This part is the fixed housing of the pan drive from which a drone's 0.75 kg camera ball hangs. All heights are from the lower face of its ball bearing, which is 32 mm outside and 7 mm high. A motor stator, 40 mm in diameter, sits from 13 to 21 mm, with 37 mm windings from 9.4 to 24.6 mm; the rotor runs only 0.4 mm inside it. A cap with a 40 mm spigot closes the top at 26 mm with four M2.5 screws on a 46 mm circle. The carrying plate rests at 4 mm, with a 52.6 mm hole and four M3 screws on a 62 mm circle. A driver must reach four screws below, on a 60 mm circle at 45° to those. Landing brings up to 20 g. We build 200 a year.

With a 0.4 mm air gap, bearing, stator and cap have to share one axis, so a turned part suits. Aluminium 6061-T6 also leads the motor's heat away, and clear anodising protects it.

The stator's end is bored first: 40.05 mm down to a shoulder at 13 mm, then 38 mm to clear the windings. The part is then gripped on its finished 52 mm body for the bearing seat, bored 0.01 mm under 32 mm for a light press. A 1.5 mm lip between the two stops the bearing. The seat is masked for anodising: a film 0.01 mm thick grows inward by half of that all round, which would narrow the bore by another 0.01 mm and double the press.

The body's wall is 6 mm at the stator, because the M2.5 threads run in it. A 70 mm flange, 4 mm thick, carries the M3 threads. At 20 g the ball pulls with about 150 N, little for four of them.

Four 6.2 mm holes through the flange let the driver pass, so the finished drive can be screwed to the ball from above.

The part in build123d (millimetres):

```python
"""Turret mount. z = 0 is the middle of the camera ball; the bearing's lower face, from which the brief counts, is at z = 69."""

import math
from build123d import *

YOKE_PCD = 60
FLANGE_Z = 69
FLANGE_T = 4
FLANGE_PCD = 62
MOUNT_R = 26
MOUNT_TOP = 95
CAP_PCD = 46
STACK_Z = 82
PRESS = 0.005
DRIVER_HOLE = 6.2
MOUNT_OUTSIDE = [(35, FLANGE_Z), (35, FLANGE_Z + FLANGE_T), (MOUNT_R, FLANGE_Z + FLANGE_T), (MOUNT_R, MOUNT_TOP - 0.5), (MOUNT_R - 0.5, MOUNT_TOP)]
MOUNT_MOTOR_BORE = [(20.525, MOUNT_TOP), (20.025, MOUNT_TOP - 0.5), (20.025, STACK_Z), (19, STACK_Z), (19, 77.5), (14.5, 77.5)]
MOUNT_BEARING_BORE = [(14.5, 76), (16 - PRESS, 76), (16 - PRESS, FLANGE_Z + 0.5), (16.5, FLANGE_Z)]


def circle(pcd, count=4, start=45):
    return [(pcd / 2 * math.cos(a), pcd / 2 * math.sin(a)) for a in (math.radians(start + 360 * k / count) for k in range(count))]


def turned(profile):
    """A solid of revolution about z through (radius, z) points."""
    return Solid.revolve(Face(Wire.make_polygon([(r, 0, z) for r, z in profile])), 360, Axis.Z)


def rod(d, z0, z1, x=0.0, y=0.0):
    return Solid.make_cylinder(d / 2, z1 - z0, Plane((x, y, z0)))


with BuildPart() as mount:
    add(turned(MOUNT_OUTSIDE + MOUNT_MOTOR_BORE + MOUNT_BEARING_BORE))
    add([rod(3, FLANGE_Z, FLANGE_Z + FLANGE_T, *p) for p in circle(FLANGE_PCD, start=0)], mode=Mode.SUBTRACT)  # M3
    add([rod(DRIVER_HOLE, FLANGE_Z, FLANGE_Z + FLANGE_T, *p) for p in circle(YOKE_PCD)], mode=Mode.SUBTRACT)  # the shaft's screws are reached through these
    for d, deep in ((2.5, 7), (2.05, 9)):  # M2.5
        add([rod(d, MOUNT_TOP - deep, MOUNT_TOP, *p) for p in circle(CAP_PCD)], mode=Mode.SUBTRACT)

result = mount.part
```
